An angle sensor has to sit inside the tilt barrel of a camera head, facing a magnet in the end of the turning pin. Design what holds it.

Measure inward from the inner end of the pin's bearing. The magnet's face is level with that end. The sensor is a round board, 16 mm across and 2 thick, and wants a gap of 1 mm to the magnet. The barrel's bore is 18.98. The bearing's inner ring, which turns, is up to 13 mm across. The hole through which the sensor's lead leaves the barrel begins at 3.5, and must stay open.

There is no load to speak of, but the sensor must not shift when the rover bumps over rocks. Two a year.

A plain ring does it, 3 mm long, so it ends 0.5 short of the lead's hole. The sensor drops into a 16.1 pocket, 2 deep, from the inner side and is glued there, with its back and its lead free.

At the bearing's end a lip 1 mm thick remains. With the ring pushed up to the bearing, that lip is the gap to the magnet, and nobody has to set it. Its opening is 14 mm, so it touches only the bearing's standing ring and stays off the one that turns.

The outside is 19.02, a light press in the 18.98 bore, which holds without screws. It is turned from 6061: aluminium does not disturb the magnet's field, and pocket and outside come out true to each other in one clamping. Chamfers of 0.3 lead it in.

CAD program (build123d, mm):

```python
"""Sensor seat. Its inner end, where the pocket opens, lies on z = 0; the end against the bearing, the brief's datum, lies on z = 3."""

import math
from build123d import *

LEAD = 0.3  # lead-in chamfer of seats and shaft ends
PIN_PRESS = 0.04
TIGHT = 0.02  # a seat is so much under a bearing or a dowel that is pressed in
SENSOR = (16, 2)
TILT_BEARING = (10, 19, 5)
SENSOR_SEAT_L = 3


def outline(points, plane=Plane.XY):
    """A closed sketch through corners (u, v), or (u, v, radius) where they are rounded."""
    with BuildSketch() as flat:
        with BuildLine():
            Polyline(*[p[:2] for p in points], close=True)
        make_face()
        for p in points:
            if len(p) > 2:
                fillet(flat.vertices().sort_by_distance((*p[:2], 0))[0], p[2])
    face = flat.face()
    return plane * (face if face.normal_at().Z > 0 else -face)


def turn(profile):
    """Revolves a half section of (radius, z) about z; a third number chamfers that corner."""
    revolve(outline(chamfered(profile), Plane.XZ), Axis.Z)


def chamfered(profile):
    points = []
    for before, p, after in zip(profile[-1:] + profile[:-1], profile, profile[1:] + profile[:1]):
        for q in (before, after) if len(p) > 2 else ():
            share = p[2] / math.dist(p[:2], q[:2])
            points.append((p[0] + (q[0] - p[0]) * share, p[1] + (q[1] - p[1]) * share))
        points += [p] if len(p) == 2 else []
    return points


TILT_SEAT_D = TILT_BEARING[1] - TIGHT
SENSOR_SEAT_PROFILE = [(SENSOR[0] / 2 + 0.05, 0), ((TILT_SEAT_D + PIN_PRESS) / 2, 0, LEAD), ((TILT_SEAT_D + PIN_PRESS) / 2, SENSOR_SEAT_L, LEAD),
                       (SENSOR[0] / 2 - 1, SENSOR_SEAT_L), (SENSOR[0] / 2 - 1, SENSOR[1]), (SENSOR[0] / 2 + 0.05, SENSOR[1])]

with BuildPart() as ring:
    turn(SENSOR_SEAT_PROFILE)

result = ring.part
```
